Under a robot's fan, a moulded air duct stands open side down on the chassis, which serves as its floor. Design the seal between them.

A closed groove in the chassis, 4.4 mm wide and 1.4 mm deep, takes it. The groove's outer edge, in mm from the fan's axis (x right, y ahead), goes round two joined shapes:

- a rectangle, x −121 to −22.4, y 27 to 40.25, with 4 mm corners at the rear
- a strip 43 wide with round ends, centred on the line from (−84, 38) to (0, 0)

Both are cut off straight at y 40.25.

The duct's wall follows the outer edge; it is 1.6 mm thick along the straight cut and 2 mm elsewhere. Screw towers hold its foot level with the chassis face, whatever the seal does. Inside, the pressure is up to 5,000 Pa below the room's. The joint is closed once, at assembly. 100,000 robots a year, one seal each.

The towers fix the gap, so the seal only has to fill it, and soft foam does so without lifting the duct off its seats. It must be closed-cell foam: an open-cell one, squeezed by only 30 percent, lets air through.

The sheet is 2 mm thick in a groove of 1.4 mm. It stands 0.6 mm proud, and the duct presses it flush, by 30 percent. A 1.4 mm sheet would only just touch and leave nothing for a warped foot.

The band is 4 mm wide and keeps 0.2 mm from each side of the groove, so it drops in without folding. The duct's wall covers the outer 1.4 to 1.8 mm of it. The rest lies inside the duct and gives the thin band enough width to handle and to bond. The groove's inner side backs the foam against the suction.

The loop is one flat piece, about 142 × 61 mm, cut on a steel-rule die. Strips would be cheaper in foam, but each butt joint could leak, and someone would have to lay them round the curves by hand.

CAD program (CadQuery, mm):

```python
"""Duct gasket. The origin is the robot's centre, with the fan's axis at (18, -123); the sheet's underside is z = 0."""

from math import atan2, degrees, hypot
import cadquery as cq

BIN_REAR = -79
FILTER_SEAT = BIN_REAR - 0.2
FILTER_FLANGE = 1.5
FOAM_T, FOAM_SQUEEZE = 3, 0.95  # of the filter's gasket, not this one; they place the duct's straight front
FAN = (18, -123)
HOOD_X0 = -103
HOOD_X1 = -4.4
HOOD_REAR = -96
PLENUM_R = 21.5
HOOD_Y = FILTER_SEAT - FILTER_FLANGE - FOAM_T + FOAM_SQUEEZE
DUCT_GASKET_T = 2


def rect(x0, x1, y0, y1, thickness):
    return (
        cq.Workplane("XY")
        .center((x0 + x1) / 2, (y0 + y1) / 2)
        .rect(x1 - x0, y1 - y0)
        .extrude(thickness)
    )


def link(a, b, radius, thickness):
    """Two equal circles, joined by their tangents."""
    dx, dy = b[0] - a[0], b[1] - a[1]
    return (
        cq.Workplane("XY")
        .center((a[0] + b[0]) / 2, (a[1] + b[1]) / 2)
        .slot2D(hypot(dx, dy) + 2 * radius, 2 * radius, degrees(atan2(dy, dx)))
        .extrude(thickness)
    )


PASSAGE = (-66, -85)


def duct_rim(outer, inner, thickness):
    """A band along the foot of the duct's wall, between two insets."""
    def outline(inset):
        return (
            rect(HOOD_X0 + inset, HOOD_X1 - inset, HOOD_REAR + inset, HOOD_Y + 10, thickness)
            .edges("|Z")
            .fillet(max(4 - inset, 1))
            .union(link(PASSAGE, FAN, PLENUM_R - inset, thickness))
            .cut(rect(-200, 200, HOOD_Y - inset, 0, thickness))
        )

    return outline(outer).cut(outline(inner))


result = duct_rim(0.2, 4.2, DUCT_GASKET_T)
```
